- One pole's winding in a two-phase stepper motor; four in series make a phase.
- The driver gives 5.8 A effective a phase from 60 V. The motor must hold strongly and still pull at 300 rpm, where the current swings at 250 Hz.
- It is wound on an insulated pole 8.5 mm wide and 86.4 mm long over its end covers, with 0.9 mm edges.
- Walls limit it to between 30 and 37.6 mm from the motor's axis.
- The next pole is 45° away. The winding needle needs 6 mm between finished coils.
- Both ends leave at the rear, one through the inner wall and one through the outer, and stand through a board whose far face is 51.7 mm from the pole's middle.
- 160,000 a year.

Copper section and turns compete for one small window. Wire of 1 mm, 1.05 over the enamel, lies in rows 1.07 mm apart and fills the space between the walls almost exactly. Five layers give 26 turns and reach 9.6 mm from the pole's centre line, which leaves the needle about 6.4 mm. A sixth layer would take some 2 mm of that.

The mean turn is about 205 mm, so a phase has 21.3 m of wire and 0.0172 × 21.3 / 0.785 = 0.47 ohm. At 5.8 A that is about 4 W a coil. More turns would add holding torque, but also inductance, which already limits the current at 250 Hz.

The needle lays the wire straight on the pole. An odd number of layers starts the coil at the inner wall and ends it at the outer one. Each end steps 1.1 mm aside into its wall and stands 0.6 mm through the board for soldering.

CAD program (FreeCAD, mm):

```python
"""Coil."""

from math import cos, tan

import FreeCAD as App
import Part
from FreeCAD import Vector

FRONT_L = 19
STACK_L = 80
STACK_FRONT = -FRONT_L
STACK_REAR = STACK_FRONT - STACK_L
STACK_MID = STACK_FRONT - STACK_L / 2
NECK_W = 8
WIRE_D = 1.05
WIRE_PITCH, LAYERS, ROWS, OUTER_ROW = 1.07, 5, 6, 37
JOG, JOG_AT, JOG_R, TAIL = 1.1, 6.5, 1.5, 0.6  # each coil end steps aside into its slot, and stands through the ring board
LINER_T = 0.25
INNER_ROW = OUTER_ROW - ROWS * WIRE_PITCH
COVER_T = 3.2
COVER_R = 0.9
WALL_H = 10.5
BOARD_T = 1.2
COVER_W = NECK_W + 2 * LINER_T
BOARD_FRONT = STACK_REAR - WALL_H


def coil_corners():
    """The wire round the pole on +x as (x, y, z, radius), with z = 0 in the middle of the stack. It comes out of the fence, steps to the
    next row on each front end turn, climbs to the next layer on a rear one, and goes into the wall."""
    side, end, radius = COVER_W / 2 + WIRE_D / 2, STACK_L / 2 + COVER_T + WIRE_D / 2, COVER_R + WIRE_D / 2
    turns, row, jog, tip = [], 0, -STACK_L / 2 - JOG_AT, BOARD_FRONT - BOARD_T - TAIL - STACK_MID
    for layer in range(LAYERS):
        y, z, r = (size + layer * WIRE_PITCH for size in (side, end, radius))
        way, last = (1, ROWS) if layer % 2 == 0 else (-1, 1)
        while row != last:
            x, next_x, row = INNER_ROW + row * WIRE_PITCH, INNER_ROW + (row + way) * WIRE_PITCH, row + way
            turns += [(x, y, z, r), (next_x, -y, z, r), (next_x, -y, -z, r), (next_x, y + WIRE_PITCH * (row == last), -z, r)]
    start, finish = ([(x + aside, at, tip, 0), (x + aside, at, jog - JOG, JOG_R), (x, at, jog, JOG_R)] for x, at, aside in ((INNER_ROW, side, -JOG), (OUTER_ROW, -y, JOG)))
    return start + turns[:-2] + finish[::-1]


COIL_TIPS = [Vector(*coil_corners()[k][:3]) for k in (0, -1)]


def bent(corners):
    """Straights and tangent arcs through (x, y, z, radius)."""
    points, edges = [Vector(*c[:3]) for c in corners], []
    start = points[0]
    for before, at, after, (*_, radius) in zip(points, points[1:], points[2:], corners[1:]):
        into, out = (at - before).normalize(), (after - at).normalize()
        half = into.getAngle(out) / 2
        reach = radius * tan(half)
        middle = at + (out - into).normalize() * (radius / cos(half) - radius)
        edges += [Part.LineSegment(start, at - into * reach).toShape(), Part.Arc(at - into * reach, middle, at + out * reach).toShape()]
        start = at + out * reach
    return Part.Wire(edges + [Part.LineSegment(start, points[-1]).toShape()])


profile = Part.Wire([Part.makeCircle(WIRE_D / 2, COIL_TIPS[0])])
coil = bent(coil_corners()).makePipeShell([profile], True, False)

result = coil
Part.show(result)
```
